Needed: 240 a year. At the head of a column two ropes run over two sheaves to a counterweight, and this axle carries both sheaves.

- Posts: two plates, 9.5 thick, their inner faces 146 mm apart, each with a 6.6 mm hole on the axle's line. The axle is lowered in between them.
- Sheaves: centred 55 mm either side of the middle, each on one 6201 bearing (12 x 32 x 10).
- Outside each bearing sits a bought sleeve, 12.2 x 16 x 13.
- Load: each rope pulls 280 N on both sides of its sheave, so 560 N per sheave, downward.
- The axle stands still. Dry, closed space.

The axle drops in between fixed posts, so it cannot pass through them. An M6 screw through each post pulls it tight. At the full 146 mm it would have no play to go in, so it is 145.8 mm long. Its middle is 99.8 mm, which keeps the sleeves flush with its ends and sets each sheave 0.1 mm nearer the middle, too little to matter to its rope. The screws then draw each post in by 0.1 mm.

I turn it from 16 mm bright S235 bar. The middle 99.8 mm stays at full size, and its shoulders locate the bearings' inner rings. Both ends are turned to 12 mm for bearing and sleeve. Sleeve and inner ring exactly fill the length from post to shoulder, so no rings or grooves are needed.

Strength is ample: 560 N x 18 mm from post to sheave is 10 N m. On the 12 mm end (170 mm³) that gives 59 MPa, a quarter of yield.

The M6 threads are blind, 13 mm deep, with 3 mm more of core, for a 20 mm screw through the post. Each end has a 0.5 mm chamfer, to lead the bearing on.

CAD program (FreeCAD, mm):

```python
"""Sheave axle, drawn upright: its length runs along z, its middle is at z = 0. In place it lies level."""

import math
import FreeCAD as App
import Part
from FreeCAD import Vector

LUG = 9.53
LEAD_IN = 0.5
PITCH = {3: 0.5, 4: 0.7, 5: 0.8, 6: 1, 8: 1.25, 10: 1.5, 16: 2, 20: 1.5}  # ISO 261, coarse but for M20
DRILL_TIP = 0.3  # length of a drill's point, in diameters
ROPE_X = 55
B6201 = (12, 32, 10)  # bore, outside, width
AXLE_D = 16
AXLE_HALF = 73  # from the middle to a post
AXLE_PLAY = 0.1  # at each end, to lower the axle in; the screws draw the posts up to it
Z = Vector(0, 0, 1)


def thread_depth(d, length, grip):
    return math.ceil(length - grip + 2 * PITCH[d])


def tapped(shape, d, length, grip, places):
    """Threads at their major diameter; a blind one has its core drilled three pitches deeper."""
    depth = thread_depth(d, length, grip)
    core, deep = round(d - PITCH[d] + 0.001, 1), depth + math.ceil(3 * PITCH[d])
    tools = []
    for point, way in places:
        tools.append(Part.makeCylinder(d / 2, depth, point, way))
        tools.append(Part.makeCylinder(core / 2, deep, point, way))
        tools.append(Part.makeCone(core / 2, 0, DRILL_TIP * core, point + way * deep, way))
    for tool in tools:
        shape = shape.cut(tool)
    return shape


def make_sheave_axle():
    journal, shoulder, end = B6201[0] / 2, ROPE_X - B6201[2] / 2 - AXLE_PLAY, AXLE_HALF - AXLE_PLAY
    rod = Part.makeCylinder(journal, 2 * end, Vector(0, 0, -end))
    rod = rod.makeChamfer(LEAD_IN, [e for e in rod.Edges if isinstance(e.Curve, Part.Circle)])
    body = Part.makeCylinder(AXLE_D / 2, 2 * shoulder, Vector(0, 0, -shoulder))
    axle = body.fuse(rod).removeSplitter()
    axle = tapped(axle, 6, 20, LUG, [(Z * -end, Z), (Z * end, Z * -1)])
    return axle.removeSplitter()


result = make_sheave_axle()
Part.show(result)
```
